Between the upper-arm strut and the elbow of a prosthesis sits a turntable, set by hand and held by friction. Design its turning member. Heights count down from its top face. A 14 mm square strut with an M6 thread in its end stands on the axis, and a bracket beside it takes an M4 screw 15 mm out. A fixed collar surrounds the member: its lip has a 56.1 mm bore and ends 2.7 mm down, and below that the bore is 63 mm. A fixed plate lies 8 mm down. A 1 mm slide ring goes under the lip, and a rubber ring, 1.3 mm when squeezed, on the plate. A 4 mm stop pin, 24.5 mm from the axis and 140° clockwise from the M4 screw as seen from above, must reach into a 2.6 mm deep groove in the plate. Bending load is 22 N m; 20 a year.

Taking the rubber ring off the 8 mm leaves 6.7 mm for the disc, with a flange 3 mm thick trapped between the two rings. The flange is 62.6 mm across and the upper part 56 mm, so both turn freely in the collar.

Twenty-two newton metres on a ring of about 30 mm radius load the flange with 22,000 / (π × 30²) = 8 N/mm at most. At a lever of 2 mm that is about 11 MPa. The strut's screw matters more: over half the strut's width it pulls with 22 / 0.007 = 3.1 kN. I use 7075 and sink the M6 head into the underside, clear of the plate.

The bracket's M4 thread goes right through. The stop pin is pressed 4.5 mm deep into a reamed blind hole. Three 14 mm holes on a 37 mm circle save about 9 g and stay inside the friction ring. The disc is turned, then drilled in a jig.

CAD program (CadQuery, mm):

```python
"""Adapter disc. Heights count up from the elbow's axis, which lies 46 mm below the disc's top face."""

import math
import cadquery as cq

DISC_TOP = 46
SCREW_D = 6
SCREW_CLEAR = 6.6
SUNK = 2.24  # head of ISO 10642, in diameters
PRESS = 0.02
LEAD = 0.4
REAMED_LEAD = 0.3


def polar(r, angle):
    return r * math.cos(math.radians(angle)), r * math.sin(math.radians(angle))


TOE_SCREW_R = 15
TOE_SCREW_D = 4
COLLAR_THREAD = 64
COLLAR_PITCH = 1
DISC_D = 56
COLLAR_BORE = COLLAR_THREAD - COLLAR_PITCH
TABLE_BOTTOM = 33
TABLE_THICK = 5
FLANGE_THICK = 3
FRICTION_THICK = 1.5
FRICTION_SQUEEZE = 0.2
TABLE_TOP = TABLE_BOTTOM + TABLE_THICK
DISC_BOTTOM = TABLE_TOP + FRICTION_THICK - FRICTION_SQUEEZE
WINDOW_D, WINDOW_CIRCLE, WINDOW_FIRST = 14, 37, 8
TABLE_PIN_R = 24.5
TABLE_PIN_D = 4
TABLE_PIN_SEATED = 4.5
TABLE_PIN_ANGLE = -50

# flange and disc
flange = (
    cq.Workplane("XY", origin=(0, 0, DISC_BOTTOM))
    .circle((COLLAR_BORE - 0.4) / 2)
    .extrude(FLANGE_THICK)
    .edges("%CIRCLE")
    .chamfer(LEAD)
)
disc = (
    cq.Workplane("XY", origin=(0, 0, DISC_BOTTOM))
    .circle(DISC_D / 2)
    .extrude(DISC_TOP - DISC_BOTTOM)
    .faces(">Z")
    .edges()
    .chamfer(LEAD)
)
piece = flange.union(disc)

# central screw, sunk from below
piece = (
    piece.faces("<Z")
    .workplane(origin=(0, 0, 0))
    .cskHole(SCREW_CLEAR, round(SUNK * SCREW_D, 2), 90)
)

# toe screw and windows
piece = (
    piece.faces(">Z")
    .workplane(origin=(0, 0, 0))
    .pushPoints([(0, TOE_SCREW_R)])
    .hole(TOE_SCREW_D)
)
piece = (
    piece.faces(">Z")
    .workplane(origin=(0, 0, 0))
    .polarArray(WINDOW_CIRCLE / 2, WINDOW_FIRST, 360, 3)
    .hole(WINDOW_D)
)

# blind reamed hole for the table's pin, with its lead-in and the drill's tip
reamed_d = TABLE_PIN_D - PRESS
lead_d = round(reamed_d + 2 * REAMED_LEAD, 1)
pilot_d = round(reamed_d - 0.2, 1)
pilot_depth = TABLE_PIN_SEATED + 0.5
pin_hole = (
    cq.Workplane("XZ")
    .polyline([
        (0, 0),
        (lead_d / 2, 0),
        (reamed_d / 2, (lead_d - reamed_d) / 2),
        (reamed_d / 2, TABLE_PIN_SEATED),
        (pilot_d / 2, TABLE_PIN_SEATED),
        (pilot_d / 2, pilot_depth),
        (0, pilot_depth + 0.3 * pilot_d),
    ])
    .close()
    .revolve(360, (0, 0), (0, 1))
    .translate((*polar(TABLE_PIN_R, TABLE_PIN_ANGLE), DISC_BOTTOM))
)

result = piece.cut(pin_hole)
```
